- Closes the open cable channel of an L-shaped gimbal arm, and stiffens the arm against twist.
- Datum: the pan axis where it meets the arm's top face; mm. The top face runs out to a right-angled corner at 108, whose edge is bevelled by 1.5. The outer face runs down from there to the roll motor's axis, 96 below, where it ends in a round 46 across with a screw cup 41.6 across.
- Arm 30 wide, channel 20 wide. M2.5 threads lie 12.5 each side of its middle: at 30 and 95 out on the top face, and at 28 and 83 above the roll axis on the outer face.
- The pan motor's bell, 46 across, stands on the top face and turns with the arm, which four M3 screws hold to it from below. The channel runs on under the bell. A fixed case passes 5 above that face as the arm turns, and reaches at least 52 from the pan axis all round; screw heads are 1.4 high.
- Rain and dust. 150 a year.

The cover must be thin, because a case passes 5 mm above the arm. In 1.21 mm sheet, cover and screw heads stand 2.6 mm high and leave 2.4 mm free.

One bent strip covers both faces without a joint at the corner. Under the bend, the arm's bevel leaves a gap of 0.6 mm through each channel wall, which a dab of silicone fills. I cut it by laser from 5052-H32, which takes the tight inside bend radius of 1.21 mm, and bend it once.

It is as wide as the arm, 30 mm, so it rests on both channel walls and turns the open channel into a box. That is what gives the arm its stiffness in twist. On top it ends in an arc of 23.5 mm radius about the pan axis, 0.5 mm from the motor's bell. A straight end 2 mm clear of the bell would leave the channel open to rain and dust, over a slit 2 mm wide in the middle and 4.3 mm at the channel's walls. The bell turns with the arm and needs no such room. The 0.5 mm that remains is filled by a bead of silicone, laid along the arc just before the arm goes on the motor, since the case then leaves only 3.8 mm over the strip. At the other end it widens to a disc 46 across, which covers the cup with the roll motor's screws. Eight 2.9 mm holes take the M2.5 screws; undoing them gives access to the cable and those screws. The two at 30 mm lie under the case at every pan angle, with 2.4 mm over their heads, where no key goes in. So the arm is taken off the pan motor first, by its four screws from below; the silicone at the bell tears as the arm is pulled down, and is laid anew when it goes back.

The part in build123d (millimetres):

```python
"""Pan cover."""

import math
from build123d import *

UP, DOWN = (Align.CENTER, Align.CENTER, Align.MIN), (Align.CENTER, Align.CENTER, Align.MAX)
CLEAR = {2.5: 2.9, 3: 3.4, 4: 4.5, 5: 5.5, 6: 6.5, 12: 12.5, 16: 16.5}
GIMBAL_D = 46
ARM_W = 30
PAN_ARM = (97, 96)
ARM_T = 11
CHANNEL_W = 20
COVER_T = 1.21
COVER_FROM = 23.5  # the radius of its end, close round the pan motor's bell
COVER_EDGE = (6.5, 13, 28)


def bent_strip(start, corner, length, t, radius, angle=90):
    """The section of a strip whose inside runs along z = 0 from start to corner, and then turns down by angle; it lies above and beyond that line."""
    turn = math.radians(angle)
    along, out = Vector(math.cos(turn), -math.sin(turn)), Vector(math.sin(turn), math.cos(turn))
    inside = Vector(corner, 0)
    outside = inside + Vector(t * math.tan(turn / 2), t)
    with BuildSketch() as section:
        Polygon((start, 0), inside, inside + along * length, inside + along * length + out * t, outside, (start, t), align=None)
        fillet(section.vertices().sort_by_distance(outside)[0], radius + t)
        fillet(section.vertices().sort_by_distance(inside)[0], radius)
    return Plane.XZ * section.sketch


def far_end(arm):
    """Where the next motor's base lies on an arm: z toward its rotor, x toward the bend."""
    return Plane((arm[0], 0, -arm[1]), x_dir=(0, 0, 1), z_dir=(-1, 0, 0)).location


def cover_holes(arm):
    """In the channel's two walls: on the rotor's leg, and on the stator's."""
    end, corner, motor = COVER_EDGE
    rows = ((COVER_FROM + end, arm[0] + ARM_T - corner), (motor, arm[1] - corner))
    return [[(x, s * (ARM_W + CHANNEL_W) / 4) for x in row for s in (1, -1)] for row in rows]


def cover_screws(arm):
    """Their places on the arm's two outer faces."""
    outside = far_end(arm) * Pos(0, 0, -ARM_T) * Rot(180, 0, 0)
    return [face * Pos(x, y, 0) for face, holes in zip((Pos(0, 0, 0), outside), cover_holes(arm)) for x, y in holes]


arm = PAN_ARM

with BuildPart() as part:
    extrude(bent_strip(0, arm[0] + ARM_T, arm[1], COVER_T, COVER_T), ARM_W / 2, both=True)
    Cylinder(COVER_FROM, 3 * COVER_T, mode=Mode.SUBTRACT)  # silicone fills the gap that this leaves at the bell
    with Locations(far_end(arm) * Pos(0, 0, -ARM_T)):
        Cylinder(GIMBAL_D / 2, COVER_T, align=DOWN)
    with Locations(cover_screws(arm)):
        Cylinder(CLEAR[2.5] / 2, COVER_T, align=UP, mode=Mode.SUBTRACT)

result = part.part
```
